A lifting arm hangs from the tip of a boom on this post, which turns in a bearing housing above it. Let z = 0 be the housing's lower mouth, with z up.

Going up, a lip seal runs on 65 mm from 0 to 10. Two tapered bearings with a 55 mm bore occupy 12 to 35 and 132 to 155, and their corners clear a radius of 1.5 mm. A self-locking nut M55 × 2, 13 mm high, sits on the upper one. Going down, a shelf plate surrounds the post from -34 to -54. Two upright 10 mm lugs, 21.6 mm apart, meet it in a plane 30 mm from the axis, from -66 to -375.

The arm bends the post with 750 to 2,050 N m at every lift, thousands of times a week, and hangs on it with 1.7 kN. Make 20 a year.

The highest stress is at the shoulder under the lower bearing: 2,050 N m on 55 mm is 125 MPa, repeated at every lift. A weld there would be the first thing to crack, so post and spindle are one S355 bar, turned and ground, 559 mm long. The shoulder's root has the full 1.5 mm radius that the bearing allows. The fatigue margin is still small and should be tested.

Below the mouth the bar is 76 mm, where the same moment makes 48 MPa in the full round. A flat is milled 30 mm from the axis, from 60 mm below the mouth to the foot. It is 46.6 mm wide, and the lugs measure 41.6 mm over their outsides, which leaves 2.5 mm on each side. That is too little for a fillet weld: its throat would be 1.8 mm, where a load-bearing fillet needs at least 3 mm, and a MIG torch doesn't reach between the lugs to weld their insides. So the lugs' designer is asked to bevel the edges that meet the flat, from the outside, at 45° through 8 of their 10 mm; this makes the lugs a left and a right. The grooves are filled from outside. Even if the deepest 3 mm of a groove doesn't fuse, its throat is 5 mm.

The lower seat is 0.03 mm oversize for a press fit. The upper is drawn plain 55 mm, but a bearing's bore may be 0.015 mm under size. It must be ground 0.02 to 0.04 mm under, so that even the tightest bearing has 0.005 mm of play and slides as the nut sets the preload.

The part in FreeCAD (millimetres):

```python
"""Elbow post."""

import math
import FreeCAD as App
import Part
from FreeCAD import Vector

PIVOT_HIGH = 2680
LEAD = 1  # lead-in chamfers
ELBOW_HUB = dict(d=55, width=23, corner=1.5, land=65, seal_w=10, nut_h=13, far=132)
SEAL_GAP = 2
COLLAR_GAP = 4
RELIEF = 5
THREAD_OUT = 5
BEARING_PRESS = 0.03  # the cups and the first cone; the second cone slides under its nut
ELBOW_MOUTH = 2890
POST_D, POST_FOOT, POST_FLAT, POST_FLAT_TOP = 76, 2505, 30, 150


def half_section(*points):
    """Radius and height of each corner of a turned piece."""
    corners = [Vector(r, 0, z) for r, z in points]
    return Part.Face(Part.makePolygon(corners + corners[:1]))


def thread_span(hub):
    start = hub["far"] + hub["width"] + 1
    return start, start + hub["nut_h"] + THREAD_OUT


def journal(hub):
    """From the collar up: the seal's land, the seats of both cones, a relief and the lock nut's thread."""
    r, tight, land = hub["d"] / 2, (hub["d"] + BEARING_PRESS) / 2, hub["land"] / 2
    seat, width = hub["seal_w"] + SEAL_GAP, hub["width"]
    start, end = thread_span(hub)
    return [(land, -COLLAR_GAP), (land, seat - LEAD), (land - LEAD, seat), (tight, seat), (tight, seat + width), (r, seat + width + LEAD),
            (r, start - RELIEF), (r - 1.5, start - RELIEF), (r - 1.5, start), (r, start), (r, end - 1.5), (r - 1.5, end), (0, end)]


def round_shoulder(post, hub):
    """The root of the first cone's shoulder takes the largest radius that the cone's corner clears"""
    at_seat = [e for e in post.Edges if isinstance(e.Curve, Part.Circle)
               and math.isclose(e.Curve.Center.z, hub["seal_w"] + SEAL_GAP, abs_tol=1e-6)]
    root = min(at_seat, key=lambda e: e.Curve.Radius)
    return post.makeFillet(hub["corner"], [root])


def make_elbow_post():
    """Post and spindle from one bar; the lugs are welded to a milled flat."""
    foot = POST_FOOT - ELBOW_MOUTH
    section = half_section((0, foot), (POST_D / 2 - 2, foot), (POST_D / 2, foot + 2), (POST_D / 2, -COLLAR_GAP), *journal(ELBOW_HUB))
    post = section.revolve(Vector(0, 0, 0), Vector(0, 0, 1), 360)
    post = round_shoulder(post, ELBOW_HUB)
    flat_top = PIVOT_HIGH + POST_FLAT_TOP - ELBOW_MOUTH
    flat = Part.makeBox(POST_D, POST_D, -foot, Vector(POST_FLAT, -POST_D / 2, flat_top + foot))
    return post.cut(flat)


result = make_elbow_post()
Part.show(result)
```
